Each single-core 600 A feeder cable, 53 mm over its jacket, needs a clamp that holds it against a flat steel rack 60 mm high, by two M6 bolts 80 mm apart and centred on the cable. From the clamp's middle up to the lug's lower bolt, 345 mm of cable and lug run free, and from there down to the duct another 192 mm of cable; a 36 kA fault pushes neighbouring cables apart with 1,080 N per metre. The clamp must grip without cutting the jacket and must not heat up in the alternating field round the conductor; it lives in damp air just above the cable trench, and 3,600 are needed a year.

A steel strap on a steel rack would close a magnetic ring round a single conductor at 600 A, and that ring would heat. Aluminium breaks it, and 5052 also resists the damp without a coating.

The shape is a saddle bent from flat bar, 30 mm wide and 3 mm thick, with two holes drilled afterwards. It needs no tooling beyond a bending form.

Inside, the saddle is 53 mm wide but only 52.5 mm high. When its feet are bolted flat on the rack, the jacket is squeezed by 0.5 mm: a grip that doesn't depend on how hard the bolts are tightened. It does depend on the cable: jackets of this size vary by a millimetre or so, and one under 52.5 mm lies loose. So each cable is measured at the rack, and one under 53 mm is wrapped there with rubber tape to at least that before the saddle is bolted down. The crown follows the cable at 24.5 mm radius with a short flat on top, so no bend digs in. Left square, the bar's two long edges could still bite into the squeezed jacket, so they are rounded to 1 mm on the inside before the bar is bent.

Half of each free length, above and below, bears on the clamp: 1,080 × (0.345 + 0.192) / 2 = 290 N sideways, which two M6 bolts hold easily. The feet run 12 mm past the centres of the 6.6 mm holes.

The part in OpenSCAD (millimetres):

```openscad
// Cleat. y = 0 is the face of the rack, the crown lies toward -y, and z runs along the cable.

$fn = 96;

CABLE_D = 53;
CLEAT_BOLTS = 80;
CLEAT_W = 30;
CLEAT_T = 3;  // bent at an inner radius of one thickness
CLEAT_EDGE = 12;
CLEAT_CROWN = 4;
CLEAT_GRIP = 0.5;  // squeeze of a 53 mm cable; a thinner one is taped up to that
CLEAT_ROUND = 1;  // the bar's long edges on the inside, rounded before bending
CLEARANCE = 6.6;  // holes for bolts

eps = 0.01;

r = CABLE_D / 2;
bolt = CLEAT_BOLTS / 2;
saddle_r = r - CLEAT_CROWN / 2;

function polar(radius, angle, about = [0, 0]) =
    about + radius * [cos(angle), sin(angle)];

function arc(radius, start, end, about) =
    let (steps = $fn / 4)
    [for (i = [0 : steps]) polar(radius, start + (end - start) * i / steps, about)];

function reversed(points) = [for (i = [len(points) - 1 : -1 : 0]) points[i]];

// Points, followed by their mirror images about x = 0.
function both_sides(points) =
    concat(points, [for (p = reversed(points)) [-p[0], p[1]]]);

// One face of the sheet, from foot to foot, at a depth from the face that touches rack and cable.
function face(depth) = both_sides(concat(
    [[bolt + CLEAT_EDGE, -depth]],
    arc(2 * CLEAT_T - depth, 90, 180, [r + 2 * CLEAT_T, -2 * CLEAT_T]),
    arc(saddle_r + depth, 0, -90, [r - saddle_r, CLEAT_GRIP - CABLE_D + saddle_r])
));

// The bar's section as (depth, z), with its two inner edges rounded.
function section() =
    let (half = CLEAT_W / 2)
    concat(
        [[CLEAT_T, -half], [CLEAT_T, half]],
        [for (a = [90 : 15 : 180]) polar(CLEAT_ROUND, a, [CLEAT_ROUND, half - CLEAT_ROUND])],
        [for (a = [180 : 15 : 270]) polar(CLEAT_ROUND, a, [CLEAT_ROUND, CLEAT_ROUND - half])]
    );

// The bent bar: each point of its section runs from foot to foot at its own depth.
module bar() {
    lines = [for (s = section()) [for (p = face(s[0])) [p[0], p[1], s[1]]]];
    m = len(lines);
    n = len(lines[0]);
    polyhedron(
        points = [for (line = lines) each line],
        faces = concat(
            [[for (j = [0 : m - 1]) j * n], [for (j = [m - 1 : -1 : 0]) j * n + n - 1]],
            [for (j = [0 : m - 1], i = [0 : n - 2])
                let (a = j * n + i, b = ((j + 1) % m) * n + i)
                each [[b, a, a + 1], [b, a + 1, b + 1]]]
        )
    );
}

module saddle() {
    difference() {
        bar();

        for (x = [-bolt, bolt])
            translate([x, -CLEAT_T / 2, 0])
                rotate([90, 0, 0])
                    cylinder(d = CLEARANCE, h = CLEAT_T + 2 * eps, center = true);
    }
}

saddle();
```
